A nut holds the swivel of a safety hook together, and must never unscrew. This part sits behind it as a permanent stop. It takes no cable pull.

- The nut's end face is the datum. Its M10 x 1 thread opens through this face, and must not pass over the part. A hardened stem tip, 5 mm across, stands 2.4 mm out of it.
- The tip has a half-round groove of 0.75 mm radius, centred 0.75 mm from the datum and 3.8 mm across at its bottom.
- Fitting is by hand through the loop of an eye. After that, tools reach the part only from its two sides.
- A barrel with a 16.5 mm bore may later slide over it.
- The cable's thimble lies just behind, so the part must be smooth and stand no more than 4 mm high.
- It lives outdoors; 50,000 a year are needed.

The stem is too hard to peen, so the soft part has to do the moving. I make a cap of C10C, cold headed and pierced, with black zinc. It slips over the tip, and half-round jaws from both sides of the eye close its rim. The bore then flows into the groove and can't come off.

The drawing shows it closed: 10.8 mm across, with a ring inside the bore that fills the groove. A straight rim 1.2 mm high gives the jaws something to grip, level with the groove. Above it a low dome rises to a theoretical 2.7 mm. The hole goes right through, and the dome meets the 5 mm tip at 2.4 mm, flush with its end, so no edge faces the thimble. At 10.8 mm it covers the nut's 10 mm thread by 0.4 mm all round, so the nut can't pass, and it passes easily inside the 16.5 mm barrel.

CAD program (OpenSCAD, mm):

```openscad
// Lock cap. rim, bore: its diameters, which are larger until jaws have closed it into the groove of the stem's tip.

$fn = 96;

cap_d = 10.8; // the dome in the eye: it is swaged onto the stem's tip, and keeps the nut from unscrewing
cap_rim = 1.2;
cap_h = 2.7;
relief = 1.5;
tip_d = 5;
tip_groove_d = 3.8;

rim = cap_d;
bore = tip_d;

// The height of a cap of a sphere, on z = 0, at the radius r.
function dome(diameter, height, r) =
    let (radius = (pow(diameter, 2) / 4 + pow(height, 2)) / (2 * height))
    height - radius + sqrt(pow(radius, 2) - pow(r, 2));

// The bead that fills the groove, from the bottom of the bore upwards.
function bead(steps = 48) =
    let (
        r = relief / 2,
        ring = tip_groove_d / 2 + r,
        half = acos((ring - bore / 2) / r)
    )
    [for (i = [0:steps])
        let (a = half * (2 * i / steps - 1))
        [ring - r * cos(a), r + r * sin(a)]];

// The top, from the bore out to the rim.
function crown(steps = 32) =
    [for (i = [0:steps])
        let (r = (bore + (rim - bore) * i / steps) / 2)
        [r, cap_rim + dome(rim, cap_h - cap_rim, r)]];

module lock_cap() {
    rotate_extrude()
        polygon(concat(
            [[bore / 2, 0]],
            bore == tip_d ? bead() : [],
            crown(),
            [[rim / 2, 0]]
        ));
}

lock_cap();
```
